A drone's rotor boom is an aluminium box, 40 wide, 50 high, 2 wall, bolted up under the wing. The bolt holes weaken it just where it bends most. Design the reinforcement for its top face.

All in mm along the boom from the wing's main spar, aft positive. M8 bolts: −80, −48, 148 and 174. An electrical plug comes up through the top face, centred at 80; its body is 72 long and 24 wide, and its ears make it 101 long. The wing's pad, 22 wide, presses on your part from −95 to 186. Plastic formers close round the box at −211 and 301. A 4 thick plate already reinforces the underside.

Each rotor, 990 from the spar, pulls up with as much as 0.71 kN. 48 a year.

At the front bolt the moment is 0.71 kN × 910 mm, about 640 N m. The bare box with its holes would see some 165 MPa, and around three times that at a hole's edge, more than 6061-T6 holds. With 3 mm on top and the 4 mm plate below, the nominal stress there falls to about 75 MPa.

The plug's opening is the weaker place, as it leaves only 15 of the 40 mm on top. With both rotors pulling and no help from the wing, the box still carries about 610 N m there, which makes about 110 MPa. Even doubled at the opening's corners, that stays below the 276 MPa at which 6061-T6 yields.

So the part is a 3 mm strip of the same alloy, as wide as the box and bonded to it. It runs from −200 to 294 mm, past all four bolts and just short of the formers.

A blunt end would peel the glue. Over the last 70 mm each end narrows from 40 to 12 mm and thins from 3 to 1 mm, so it takes up load gradually.

The laser cuts the outline, four 9 mm bolt holes and a 25 × 107 mm opening for the plug; a mill then cuts the two scarfs.

CAD program (OpenSCAD, mm):

```openscad
// Upper doubler.

$fn = 96;

CLEAR_8 = 9;
CONNECTOR = [72, 24, 24];
BOOM_CONNECTOR_Y = 80;
EAR_PITCH = 88;
EAR_D = 13;
BOOM_BOLTS_Y = [-80, -48, 148, 174];
BEAM = [40, 50];
DOUBLER_T = 3;
DOUBLER_Y = [-200, 294];
DOUBLER_TAPER = [70, 12, 1];  // run of each end; width and thickness at its tip

eps = 0.01;

front = DOUBLER_Y[0];
back = DOUBLER_Y[1];
run = DOUBLER_TAPER[0];
tip = DOUBLER_TAPER[1];
thin = DOUBLER_TAPER[2];

function around(middle, size) = [middle - size / 2, middle + size / 2];

// A rectangle between two values of x and two of y.
module window(x, y, radius) {
    offset(r = radius)
        translate([x[0] + radius, y[0] + radius])
            square([x[1] - x[0] - 2 * radius, y[1] - y[0] - 2 * radius]);
}

module doubler_outline() {
    half = BEAM[0] / 2;
    edge = [[tip / 2, front], [half, front + run], [half, back - run], [tip / 2, back]];
    difference() {
        offset(r = 5) offset(delta = -5)
            polygon(concat(edge, [for (i = [3:-1:0]) [-edge[i][0], edge[i][1]]]));
        window(around(0, CONNECTOR[1] + 1), around(BOOM_CONNECTOR_Y, EAR_PITCH + EAR_D + 6), 11);
        for (y = BOOM_BOLTS_Y)
            translate([0, y]) circle(d = CLEAR_8);
    }
}

// Bonded by its face on z = 0 to the beam's upper flange, and clamped by the boom bolts;
// its ends are scarfed to ease the glue.
module doubler() {
    intersection() {
        translate([0, 0, -eps])
            linear_extrude(DOUBLER_T + 2 * eps) doubler_outline();
        rotate([90, 0, 90])
            linear_extrude(2 * BEAM[0], center = true)
                polygon([
                    [front, 0], [back, 0], [back, thin],
                    [back - run, DOUBLER_T], [front + run, DOUBLER_T], [front, thin]
                ]);
    }
}

doubler();
```
